A guard's floor, with its underside 940 mm above the ground, stands on two legs in two sections. This is the upper section. At its top an M12 screw comes down on the leg's axis through the floor. Below, it slides into a square steel sleeve, 40.5 mm inside, whose upper end is 495 mm above the ground. Two M8 bolts cross the sleeve at right angles to each other, at 376 and 465 mm. Each leg bears 1.5 kN, and a knock of 200 N at the ground. 600 a year.

An extruded 40 mm square slides into the sleeve with half a millimetre of play and needs only a saw and a drilling jig. It runs from 300 to 940 mm above the ground, so 195 mm of it sits in the sleeve, well past both bolts.

The section puts metal where it is used: a solid core for the M12 thread, four 10 mm chambers in the corners and an 8 mm slot in each side. The thread is 32 mm deep, over two and a half diameters, as aluminium needs. The knock makes 200 x 0.94 = 188 N m at the top; with a section modulus of about 6,000 mm³ that is 31 MPa. The standing load adds less than 2. The bolt holes are 9 mm and go through the slots' middles.

The model, in CadQuery:

```python
"""Leg."""

import cadquery as cq

PITCH = {3: 0.5, 4: 0.7, 5: 0.8, 6: 1, 8: 1.25, 10: 1.5, 12: 1.75, 16: 2}
CORE = {3: 2.5, 4: 3.3, 5: 4.2, 6: 5, 8: 6.8, 10: 8.5, 12: 10.2, 16: 14}
CLEAR = {3: 3.4, 4: 4.5, 5: 5.5, 6: 6.6, 8: 9, 12: 13.5, 16: 17.5}
GUARD_Z = (940, 2000)
LEG = 40
LEG_Z = 300
LEG_BOLT_Z = (376, 465)

half = LEG / 2
length = GUARD_Z[0] - LEG_Z
base = cq.Workplane("XY", origin=(0, 0, LEG_Z))

part = base.rect(LEG, LEG).extrude(length).edges("|Z").fillet(2)

slot = base.center(half, 0).rect(2 * 7, 8).extrude(length).edges("|Z").fillet(1)
for angle in (0, 90, 180, 270):
    part = part.cut(slot.rotate((0, 0, 0), (0, 0, 1), angle))

chambers = base.rarray(24, 24, 2, 2).rect(10, 10).extrude(length).edges("|Z").fillet(2)
part = part.cut(chambers)

# Blind thread, with the drilled hole three pitches deeper.
part = (
    part.faces(">Z")
    .workplane(origin=(0, 0, GUARD_Z[0]))
    .cboreHole(CORE[12], 12, 32, 32 + 3 * PITCH[12])
)

for plane, z in zip(("XZ", "YZ"), LEG_BOLT_Z):
    part = part.cut(
        cq.Workplane(plane, origin=(0, 0, z)).circle(CLEAR[8] / 2).extrude(half, both=True)
    )

result = part
```
